A drone charges through a metal ring on each landing skid, and this part keeps the ring off the skid. Datum: the ring's middle, along the skid.
- Skid: aluminium tube, 18 outside.
- Ring: brass, 21 bore, 24 outside, 30 long. It must touch a flat contact strip on the ground, level with rubber pads that are also 24 across.
- Room on the skid: 22 mm toward the foot, 61 mm toward the pad.
- It insulates 50 V DC in wet conditions. The ring carries 5 A.
- Load: in a 3 g landing the ring may press with 203 N.
- Ring and sleeve are slid on from the skid's end and bonded.
- 80 a year.

Insulation in the wet is mostly a matter of distance along the surface. The sleeve is 36 mm long, so it shows 3 mm beyond each end of the 30 mm ring, and still stops 4 mm short of the foot.

It is turned from PVC tube, which insulates and takes up little water. The bore is 18.2 mm and the body 20.94 mm, which leaves glue lines on both sides and a wall of about 1.4 mm. Spread over the skid's width, a hard landing presses it with only 203 / (18 x 30) = 0.4 MPa.

One end has a collar, 22 mm across and 3 mm long, against which the ring is pushed, so its place needs no measuring. The collar is 2 mm smaller than the ring, so it stays 1 mm off the ground and the brass makes the contact. The other end is chamfered to enter the ring.

The part in FreeCAD (millimetres):

```python
"""Contact sleeve. z runs along the skid toward the foot, from the collar's outer end; the ring's middle is at z = 18."""

import FreeCAD as App
import Part
from FreeCAD import Vector

RUNG_D = 18


def spun(profile):
    """A half section (radius, z), revolved about z."""
    points = [Vector(r, 0, z) for r, z in profile]
    face = Part.Face(Part.makePolygon(points + points[:1]))
    return face.revolve(Vector(0, 0, 0), Vector(0, 0, 1), 360)


SLEEVE_PROFILE = [(11, 0), (11, 3), (10.47, 3), (10.47, 35.5), (10.1, 36)]
profile = [(RUNG_D / 2 + 0.1, 0), *SLEEVE_PROFILE, (RUNG_D / 2 + 0.1, 36)]

result = spun(profile)
Part.show(result)
```
